Inside a toy quadcopter, one piece must roof the battery bay and carry the flight board over it; 60,000 a year. Measured from the seam's centre, nose toward +Y, the cell is 25 x 43 x 8.5 mm, centred at y 3 with its underside at z -21.2, and slides in from the tail. It may swell a little. Four 3.8 mm bosses end at z -12, at x ±18.5, y -6.5 and 12.5, for 1.7 mm screws.

The 0.8 mm board has its underside at z -6.5 and is held at x ±17.5, y -13.5 and 19.5, by grommets of 3.6 mm bore that need 1.45 mm above and below it, under 1.7 mm screws with 6 mm washer heads. The piece also keeps down a door's 2.6 mm hinge pins (y -16, z -23.6, out to x ±21.5) and a switch 8.5 mm wide with its top at z -16.2, y 31. It relieves two 1.4 mm supply leads at x 1.6 and 5.6, z -1. In a 1 m fall it must hold the 17 g cell.

Cell, hinge and switch need something over them, and the board needs a support at nearly the same place, so one ABS moulding on four screws serves them all. Its roof is 1 mm thick at z -12, which leaves 0.7 mm over the cell for swelling and for a squeezed foam pad.

The side walls stand 26 mm apart and flare to 30 mm at the tail, so the cell finds its way in without a view of it. Rings under the roof slip over the bosses and locate the tray before the screws go in.

Pedestals with 3.4 mm posts carry the grommets. The screw heads seat on the posts, so post length sets the grommets' squeeze, not the screwdriver. The pedestals are hollow underneath to avoid sink marks.

Two legs end 0.15 mm above the hinge pins, so the door turns freely, and two ribs end 0.05 mm above the switch. The supply leads are pressed into 1.1 mm slots in a cleat, which pinch each lead by 0.3 mm. Slots as wide as the leads would only guide them, and a pull while the cell is changed would reach the leads' joints on the board. Two 22 x 15 mm windows save about 0.7 g.

CAD program (FreeCAD, mm):

```python
"""Battery tray. Roof and walls of the bay, flared at the mouth. It carries the board, grips the two supply leads, caps the door's pins and holds the switch down."""

import math

import FreeCAD as App
import Part
from FreeCAD import Vector

WALL = 0.9  # the thinnest ABS that fills
DRAFT = 0.75
BELLY = [(-22.7, 26.5, 36.5, 37.5), (-21.8, 29.2, 40.8, 41.6), (-19.9, 32.9, 44.7, 45.4), (-16.8, 37.2, 48.2, 49.8), (-12.5, 40.3, 51.1, 53.7), (-7.5, 41.8, 52.8, 55.7), (-2.2, 42.4, 53.4, 56.4)]
BELLY_Z = BELLY[0][0]
FLOOR_Z = BELLY_Z + WALL
PILOT_D, CLEARANCE_D, BOSS_D = 1.4, 1.9, 3.8
COLLAR_D, COLLAR_PLAY, COLLAR_HEIGHT = 5.7, 0.15, 0.8
HINGE_Y = -16
HINGE_Z = -23.6
HINGE_PIN_D = 2.6
HINGE_PIN_END = 21.5
CELL = (25, 43, 8.5)
CELL_Y = 3
RAIL_HEIGHT = 0.6
CELL_Z = FLOOR_Z + RAIL_HEIGHT
CELL_PLAY = 0.5
ROOF_Z = CELL_Z + CELL[2] + 0.7  # room for the pouch to swell
BAY_WIDTH, BAY_FRONT_Y = CELL[0] + 2 * CELL_PLAY, CELL_Y + CELL[1] / 2 + CELL_PLAY
TRAY_WALL, TRAY_TAIL_Y, TRAY_FOOT_Z, EAR_END = 1.0, -20.5, ROOF_Z - 4.8, 22
BAY_FLARE, BAY_RAMP, TRAY_WINDOW, CELL_PAD = 2, 4.5, (22, 15), (12, 5, 1)
TRAY_SCREWS = [(x, y) for x in (18.5, -18.5) for y in (-6.5, 12.5)]
SUPPLY_WIRE_D = 1.4
CLEAT, CLEAT_WIRE_Z = (9, 1.5), -1
CLEAT_PINCH = 0.3  # the slots are narrower than the leads by this, and so grip them
SWITCH = (8.5, 3.7, 3.5)
SWITCH_Y = 31
DISH_DEPTH = 2.1
SWITCH_Z = FLOOR_Z + DISH_DEPTH
BOARD = (43, 41, 0.8)
BOARD_Y = 3
BOARD_Z = -6.5
BOARD_HOLES = [(x, y) for x in (17.5, -17.5) for y in (16.5, -16.5)]
BOARD_POST_D, PEDESTAL_D = 3.4, 6
DAMPER_FLANGE = 0.9
DAMPER_SQUEEZE = 0.15
PIP_HEIGHT = 0.7
DAMPER_PAD = DAMPER_FLANGE + PIP_HEIGHT - DAMPER_SQUEEZE
SUPPLY_PADS = [(5.6, -15.4), (1.6, -15.4)]


def post(d, root, tip, *places, draft=DRAFT):
    """Round posts or core pins, d across at height root and narrowing toward height tip."""
    height = abs(tip - root)
    tip_radius = d / 2 - height * math.tan(math.radians(draft))
    return Part.makeCompound([Part.makeCone(d / 2, tip_radius, height, Vector(x, y, root), Vector(0, 0, tip - root)) for x, y in places])


def drafted(points, root, tip):
    """Prism on a clockwise outline at height root, narrowing toward height tip."""
    inset = abs(tip - root) * math.tan(math.radians(DRAFT))
    up = Vector(0, 0, 1)
    corners = [Vector(x, y, root) for x, y in points]
    ends = []
    for before, corner, after in zip(corners[-1:] + corners[:-1], corners, corners[1:] + corners[:1]):
        a = (corner - before).normalize().cross(up)
        b = (after - corner).normalize().cross(up)
        ends.append(corner + (a + b) * (inset / (1 + a.dot(b))) + Vector(0, 0, tip - root))
    return Part.makeLoft([Part.makePolygon(loop + loop[:1]) for loop in (corners, ends)], True, True)


def rib(size, root, tip, *places):
    """Ribs or pads of that size in plan at height root, narrowing toward height tip."""
    w, l = size[0] / 2, size[1] / 2
    return Part.makeCompound([drafted([(x - w, y - l), (x - w, y + l), (x + w, y + l), (x + w, y - l)], root, tip) for x, y in places])


def collar(z, *places):
    """Rings under height z that slip over the tops of two or more bosses and locate the piece."""
    rings = post(COLLAR_D, z, z - COLLAR_HEIGHT, *places)
    return rings.cut(post(BOSS_D + COLLAR_PLAY + 0.2, z - COLLAR_HEIGHT, z, *places, draft=7))


def plate(width, length, y, radius=0):
    """Piece of the roof, centred on x = 0 and running forward from y."""
    box = Part.makeBox(width, length, TRAY_WALL, Vector(-width / 2, y, ROOF_Z))
    if radius:
        box = box.makeFillet(radius, [e for e in box.Edges if e.BoundBox.ZLength > TRAY_WALL / 2])
    return box


def both_sides(x, y):
    return [(x, y), (-x, y)]


POST_PLACES = [(x, y + BOARD_Y) for x, y in BOARD_HOLES]
ROOF_TOP_Z = ROOF_Z + TRAY_WALL
CLEAT_Y = TRAY_TAIL_Y + CLEAT[1] / 2


def mirrored(curve):
    return [(-u, h) for u, h in curve[::-1]]


inner, thick, tongue_end = BAY_WIDTH / 2, TRAY_WALL + 0.1, SWITCH_Y + 2
outer, throat, front = inner + thick, TRAY_TAIL_Y + BAY_RAMP, BAY_FRONT_Y + thick
seat, post_top = BOARD_Z - DAMPER_PAD, BOARD_Z + BOARD[2] + DAMPER_PAD
side = [(outer, front), (outer, throat), (outer + BAY_FLARE, TRAY_TAIL_Y), (inner + BAY_FLARE, TRAY_TAIL_Y), (inner, throat), (inner, BAY_FRONT_Y)]

cleat = rib(CLEAT, ROOF_TOP_Z, CLEAT_WIRE_Z + 2, (sum(x for x, _ in SUPPLY_PADS) / 2, CLEAT_Y))
slot = SUPPLY_WIRE_D - CLEAT_PINCH
cleat = cleat.cut([Part.makeBox(slot, 3, 2 + SUPPLY_WIRE_D / 2, Vector(x - slot / 2, CLEAT_Y - 1.5, CLEAT_WIRE_Z - SUPPLY_WIRE_D / 2)) for x, _ in SUPPLY_PADS])

tray = plate(2 * outer, front - TRAY_TAIL_Y, TRAY_TAIL_Y).fuse([
    plate(2 * EAR_END, TRAY_SCREWS[0][1] + 3.2 - TRAY_TAIL_Y, TRAY_TAIL_Y, 3),
    plate(2 * EAR_END, POST_PLACES[0][1] - TRAY_SCREWS[1][1] + 6.6, TRAY_SCREWS[1][1] - 3.2, 3),
    plate(SWITCH[0] + 0.6, tongue_end - TRAY_TAIL_Y, TRAY_TAIL_Y),
]).removeSplitter()
window_pitch = TRAY_WINDOW[1] + CELL_PAD[1] + 1
windows = [plate(*TRAY_WINDOW, CELL_Y + offset - TRAY_WINDOW[1] / 2, 3) for offset in (-window_pitch / 2, window_pitch / 2)]
tray = tray.cut([*windows, plate(6, 8, SWITCH_Y - 3)])

ramp = [Vector(-inner, y, z) for y, z in [(TRAY_TAIL_Y, ROOF_Z), (TRAY_TAIL_Y + 1.5, ROOF_Z), (TRAY_TAIL_Y, ROOF_Z + 0.4)]]
tray = tray.cut(Part.Face(Part.makePolygon(ramp + ramp[:1])).extrude(Vector(BAY_WIDTH, 0, 0)))
tray = tray.fuse(drafted([*side, *mirrored(side)], ROOF_Z, TRAY_FOOT_Z))
tray = tray.fuse(collar(ROOF_Z, *TRAY_SCREWS))
tray = tray.fuse(rib((3, 2), ROOF_Z, HINGE_Z + HINGE_PIN_D / 2 + 0.15, *both_sides(HINGE_PIN_END - 1.5, HINGE_Y)))
tray = tray.fuse(rib((1.2, tongue_end - BAY_FRONT_Y - 0.4), ROOF_Z, SWITCH_Z + SWITCH[2] + 0.05, *both_sides(SWITCH[0] / 2 - 0.45, (tongue_end + BAY_FRONT_Y + 0.4) / 2)))
tray = tray.fuse([post(PEDESTAL_D + 0.1, ROOF_TOP_Z, seat, *POST_PLACES), post(BOARD_POST_D + 0.1, seat, post_top, *POST_PLACES), cleat])
tray = tray.removeSplitter()
screw_holes = [Part.makeCylinder(CLEARANCE_D / 2, TRAY_WALL, Vector(x, y, ROOF_Z)) for x, y in TRAY_SCREWS]
tray = tray.cut([post(BOARD_POST_D, ROOF_Z, seat - TRAY_WALL, *POST_PLACES), *screw_holes])
tray = tray.cut([post(PILOT_D, post_top, ROOF_Z, *POST_PLACES), post(PILOT_D + 0.4, post_top, post_top - 0.3, *POST_PLACES, draft=35)])

result = tray.removeSplitter()
Part.show(result)
```
